Three of these lock a resolver's 65 g stator in a servo motor after it has been turned by hand to its zero, and they must let it turn while slack; 4,500 a year. The resolver is 36.83 mm across, with a flat solid rim from 31.8 mm outward, and each piece is held by an M2.5 x 8 screw 22 mm from the resolver's axis, into a boss 12 mm across whose face lies 0.3 mm below the resolver's. The thread in the boss is 6.8 mm deep, and the chamber is dry, warm and shaken by the machine.

The fitter has one hand on the resolver, so the clamp should work however it is turned on its screw. That makes it a round washer, 11 mm across. It reaches 1.9 mm over the resolver's edge and stays on the solid rim.

Its underside is recessed by 0.4 mm out to 8.5 mm, so that only the outer rim touches. One side presses on the resolver's edge, with a lever of 3.7 mm from the screw's axis, and the other on the boss, with 5.5 mm, so about 60% of the screw's pull goes to the resolver and 40% to the boss. The resolver stands 0.3 mm higher, so it is gripped first and the clamp tilts by less than 2 degrees.

It is 2.5 mm thick, which leaves about 5 mm of screw in the thread. Free-cutting steel lets bore, recess and outside be turned in one set-up before parting off. Zinc protects it.

The part in FreeCAD (millimetres):

```python
"""Resolver clamp."""

import FreeCAD as App
import Part
from FreeCAD import Vector

CLEARANCE = {2.5: 2.9, 4: 4.5, 5: 5.5}
CLAMP_D, CLAMP_T = 11, 2.5
CLAMP_RECESS_D, CLAMP_RECESS = 8.5, 0.4
SMALL_SCREW = 2.5

# its rim bridges from the boss to the resolver
clamp = Part.makeCylinder(CLAMP_D / 2, CLAMP_T)
clamp = clamp.cut(Part.makeCylinder(CLEARANCE[SMALL_SCREW] / 2, CLAMP_T))
clamp = clamp.cut(Part.makeCylinder(CLAMP_RECESS_D / 2, CLAMP_RECESS))

result = clamp
Part.show(result)
```
